On the flat cover of an oil-filled outdoor transformer, one bushing leans 14 degrees to the rear, and this piece joins its seat to the cover for good, oil-tight. About the bushing's axis, the cover has a 150 mm hole below, the seat above is a steel disc 180 mm across that lies square to the axis, the bushing's 86 mm foot passes through, and a 5 mm vent drilling in the seat's underside, 73 mm from the axis on the uphill side, must open inside the piece. It sees hot oil, the weather and full vacuum during filling; 40 are required each year.

A short length of pipe with one mitred end does the whole job: the square end takes the seat, and the 14 degree cut sits flat on the cover. S235 pipe is sawn, welded and then painted.

The pipe is 168 mm outside with a 5 mm wall. Its inner radius of 79 mm takes in the vent drilling, which reaches 75.5 mm from the axis, and surrounds the cover's hole. The seat overhangs the pipe by 6 mm, which gives a ledge for its weld.

The length is 45 mm on the axis, which makes 66 mm at the front and 24 mm at the rear. The rear side decides it, because both welds must be reached there. If the pipe were 23 mm shorter, the seat's rear edge would touch the cover.

Vacuum hardly loads the wall: 0.1 × 84 / 5 = 1.7 MPa.

The model, in FreeCAD:

```python
"""Neutral socket."""

import FreeCAD as App
import Part
from FreeCAD import Vector

NEUTRAL_LEAN = 14
SOCKET_D = 168
SOCKET_WALL = 5
SOCKET_H = 45
diameter = SOCKET_D
wall = SOCKET_WALL
length = SOCKET_H
mitre = NEUTRAL_LEAN

below = diameter if mitre else 0
base = Vector(0, 0, -below)
outer = Part.makeCylinder(diameter / 2, length + below, base)
inner = Part.makeCylinder(diameter / 2 - wall, length + below, base)
result = outer.cut(inner)

if mitre:
    size = 2 * diameter
    waste = Part.makeBox(size, size, size, Vector(-size / 2, -size / 2, -size))
    waste.rotate(Vector(0, 0, 0), Vector(0, 1, 0), mitre)
    result = result.cut(waste)

Part.show(result)
```
